- Neutral contact of a NEMA 5-20R outlet. The plug's blade, 1.40 to 1.65 mm thick, comes either flat or upright, and both must be gripped.
- Datum: centre of the flat slot, back of the outlet's face (mm). The flat slot is 8.8 × 2; the upright leg is 2 wide and runs up to y 6.3.
- Room in the nylon well: x ±5.75, y −3.45 to 6.5, 19 deep, narrowing 0.2 a side toward the face. Ahead of 14.9 deep the lower corners are filled (x beyond ±4.1, y below −1.4); these ledges must hold the contact when a plug is pulled.
- The rear plate, 19 to 21 deep, has a slot 6.06 × 1.2 centred at y −2.8.
- Busbar: 1.21 thick, front face 28.8 deep, slot 5.06 × 1.2 at the same centre. It must rest on the contact while it is soldered.
- 16 A continuous; at least 5.7 N of hold on a 1.40 blade, at a friction of 0.27.
- 120,000 a year.

Two blade positions need three springs. A U-shaped base, 4 mm long, carries one leaf below and one on each side. An upright blade goes between the side leaves, which rest 0.44 mm apart. A flat blade goes between the lower leaf and the side leaves' edges, which lie 0.7 mm above the slot's centre: half the thinnest blade. Those edges have a 1.4 mm chamfer at the tip to let it in.

I use hard-rolled phosphor bronze, 0.91 mm thick, from a progressive die. Folds have an inside radius of two thicknesses and leaves three, so the hard strip doesn't crack. The lower leaf should press with about 11 N, giving 2 × 0.27 × 11 = 5.9 N of hold. That is close, and to be tested.

The lower leaf's root gets only a 0.5 mm radius, because the flat between the folds is 5.76 mm and the leaf takes 4.6. It is the most stressed corner.

The tail steps down to a tapered pin, and the bar sits on the step. 16 A through 4.56 × 0.91 mm is 3.9 A/mm².

The model, in OpenSCAD:

```openscad
// Tee contact. A cross blade goes between the side leaves; a flat blade between their edges and the lower leaf.

$fn = 96;
eps = 0.01;

WELL_DEPTH = 19;
BACK_T = 2;
BACK_Z = -WELL_DEPTH - BACK_T;
STRIP = 0.91;
// the box is folded across the strip's rolling direction, the leaves are bent along it
FOLD_R = 2 * STRIP;
LEAF_R = 3 * STRIP;
TEE_FRONT = -15;
BLADE_BOX = [-5, 4.7];  // only the second is used here: from the middle to the inside of a side wall
LEAF_ROOT = 2;
LEAF_THROAT = -3.5;
LEAF_TIP = -0.6;
// from the slot's centre to the leaf at root, throat (before rounding) and tip
BLADE_LEAF = [2.35, 0.1, 1.65];
TEE_LEAF = [BLADE_LEAF[0], 0.22, 1.65];
CROSS_LEAF = [BLADE_BOX[1], -0.3, 1.65];
// a leaf's two edges and the radius at its root, and the lead-in for a flat blade
TEE_SPAN = [-2.3, 2.3, 0.5];
CROSS_SPAN = [0.7, 6, 1.1];
CROSS_LEAD = 1.4;
BLADE_TAIL = BLADE_LEAF[0] + STRIP / 2;
BLADE_TAIL_W = 2 * (BLADE_BOX[1] - FOLD_R);
PIN_STEP = 0.6;
PIN_OUT = 1.8;
PIN_TAPER = 0.6;
BAR_T = 1.21;
BAR_GAP = 3.6;
BAR_LIFT = 3;  // keeps the iron's heat off the nylon
EARTH_BAR_Z = BACK_Z - BAR_LIFT;
LIVE_BAR_Z = EARTH_BAR_Z - BAR_T - BAR_GAP;
TEE_SIDE = BLADE_BOX[1] + STRIP / 2;
TEE_SECTION = [
    [-TEE_SIDE, CROSS_SPAN[1]],
    [-TEE_SIDE, -BLADE_TAIL],
    [TEE_SIDE, -BLADE_TAIL],
    [TEE_SIDE, CROSS_SPAN[1]]
];

function reversed(list) = [for (i = [len(list) - 1 : -1 : 0]) list[i]];
function heading(a, b) = atan2(b[1] - a[1], b[0] - a[0]);
function normal(angle) = [-sin(angle), cos(angle)];

// Middle line of a leaf; its root reaches into the box by eps
function leaf_section(gaps, front, side) =
    let (
        root = side * (gaps[0] + STRIP / 2),
        throat = side * (gaps[1] + STRIP / 2),
        tip = side * (gaps[2] + STRIP / 2)
    )
    [[root, front - eps], [root, front + LEAF_ROOT], [throat, LEAF_THROAT], [tip, LEAF_TIP]];

// One face of a bent sheet, at a distance to the left of its middle line
function sheet_face(points, radius, distance) =
    let (
        last = len(points) - 1,
        legs = [for (i = [0 : last - 1]) heading(points[i], points[i + 1])]
    )
    concat(
        [points[0] + distance * normal(legs[0])],
        [
            for (i = [1 : last - 1])
                let (
                    turn = legs[i] - legs[i - 1],
                    side = sign(turn),
                    centre = points[i]
                        + side * radius / cos(turn / 2) * normal(legs[i - 1] + turn / 2),
                    steps = ceil($fn * abs(turn) / 360)
                )
                for (k = [0 : steps])
                    centre - (side * radius - distance) * normal(legs[i - 1] + turn * k / steps)
        ],
        [points[last] + distance * normal(legs[last - 1])]
    );

// Section of a sheet with two bends, from its middle line and inside radius.
module bent(points, thickness, radius) {
    middle_r = radius + thickness / 2;
    polygon(concat(
        sheet_face(points, middle_r, thickness / 2),
        reversed(sheet_face(points, middle_r, -thickness / 2))
    ));
}

// Outline (x, z) of a tail, whose bar sits at the seat.
function tail_outline(width, seat) =
    let (
        pin = width / 2 - PIN_STEP,
        end = seat - BAR_T - PIN_OUT,
        half = [
            [width / 2, -WELL_DEPTH + eps],
            [width / 2, seat],
            [pin, seat],
            [pin, end + 2 * PIN_TAPER],
            [pin - PIN_TAPER, end]
        ]
    )
    concat([for (p = half) [-p[0], p[1]]], reversed(half));

// Fills an inside corner at the origin, toward +x and +y
module corner_fillet(r) {
    difference() {
        translate([-eps, -eps]) square(r + eps);
        translate([r, r]) circle(r);
    }
}

// Folded box
module box() {
    translate([0, 0, -WELL_DEPTH])
        linear_extrude(TEE_FRONT + WELL_DEPTH)
            bent(TEE_SECTION, STRIP, FOLD_R);
}

// Lower leaf, with the inside corners where its edges meet the box
module lower_leaf() {
    left = TEE_SPAN[0];
    right = TEE_SPAN[1];
    root_r = TEE_SPAN[2];

    translate([left, 0, 0])
        rotate([90, 0, 90])
            linear_extrude(right - left)
                bent(leaf_section(TEE_LEAF, TEE_FRONT, -1), STRIP, LEAF_R);

    for (side = [0, 1])
        mirror([side, 0, 0])
            translate([right, -TEE_LEAF[0], TEE_FRONT])
                rotate([90, 0, 0])
                    linear_extrude(STRIP)
                        corner_fillet(root_r);
}

// Tail toward the bar
module tail() {
    translate([0, -TEE_LEAF[0], 0])
        rotate([90, 0, 0])
            linear_extrude(STRIP)
                polygon(tail_outline(BLADE_TAIL_W, LIVE_BAR_Z));
}

// Side leaf, with the lead-in at its tip and the inside corner at its root
module side_leaf() {
    low = CROSS_SPAN[0];
    high = CROSS_SPAN[1];
    root_r = CROSS_SPAN[2];
    section = leaf_section(CROSS_LEAF, TEE_FRONT, 1);
    throat = section[2];
    tip = section[3];

    difference() {
        translate([0, high, 0])
            rotate([90, 0, 0])
                linear_extrude(high - low)
                    bent(section, STRIP, LEAF_R);

        translate([tip[0], low, tip[1]])
            rotate([0, 90 - heading(throat, tip), 0])
                rotate([90, 0, 90])
                    linear_extrude(STRIP + 2 * eps, center = true)
                        polygon([
                            [-eps, eps],
                            [-eps, -CROSS_LEAD - eps],
                            [CROSS_LEAD + eps, eps]
                        ]);
    }

    translate([CROSS_LEAF[0], low, TEE_FRONT])
        rotate([90, 0, 90])
            linear_extrude(STRIP)
                mirror([1, 0])
                    corner_fillet(root_r);
}

union() {
    box();
    lower_leaf();
    tail();
    side_leaf();
    mirror([1, 0, 0]) side_leaf();
}
```
